- Job: carries two of the four rubber feet of a benchtop kitchen machine and spreads their load into the floor sheet above.
- Datum: the machine's centre line, on the underside of the floor sheet.
- Floor sheet: 3 mm thick, its underside 27 mm above the bench. Its rims fold down 367.5 mm left and right of the centre.
- Feet: 30 mm across and 15 mm high, 330 mm either side of the centre, each with an M8 stud 11 mm long.
- Room: at 250 mm either side, screw tips stick out under the sheet 18.5 mm in front of and behind the feet's line.
- Load: up to 500 N, spread along the length.
- Wet worktop, regular wiping.
- 600 a year.

The height is settled first: 27 mm less a 15 mm foot leaves 12 mm. That also holds the whole 11 mm stud without letting it touch the sheet.

I use 304 flat bar, 20 x 12 mm, sawn to 700 mm and tapped. It needs no bending or welding and stands the wet. The 20 mm width leaves 6 mm of metal each side of the M8 thread and 8.5 mm to the screw tips. The ends stop 17.5 mm short of the rims.

Three M3 threads, at the middle and 180 mm either side, take screws from above.

If the bar carried everything alone over the 660 mm between feet, the moment would be 500 × 660/8 = 41,250 N mm. At the middle thread the section modulus is 17 × 12²/6 = 408 mm³, so the stress is 101 MPa, about half of yield. The sheet's rims add the stiffness.

The model, in CadQuery:

```python
"""Foot bar. The origin is the middle of the bar, 6 mm below the floor sheet's underside; z points up."""

import cadquery as cq

FOOT_X = 330
FOOT_BAR, FOOT_BAR_SCREW_X = (700, 20, 12), (-180, 0, 180)

result = (
    cq.Workplane("XY")
    .box(*FOOT_BAR)
    .faces(">Z")
    .workplane(origin=(0, 0, 0))
    .pushPoints([(x, 0) for x in (-FOOT_X, FOOT_X)])
    .hole(8)
    .faces(">Z")
    .workplane(origin=(0, 0, 0))
    .pushPoints([(x, 0) for x in FOOT_BAR_SCREW_X])
    .hole(3)
)
```
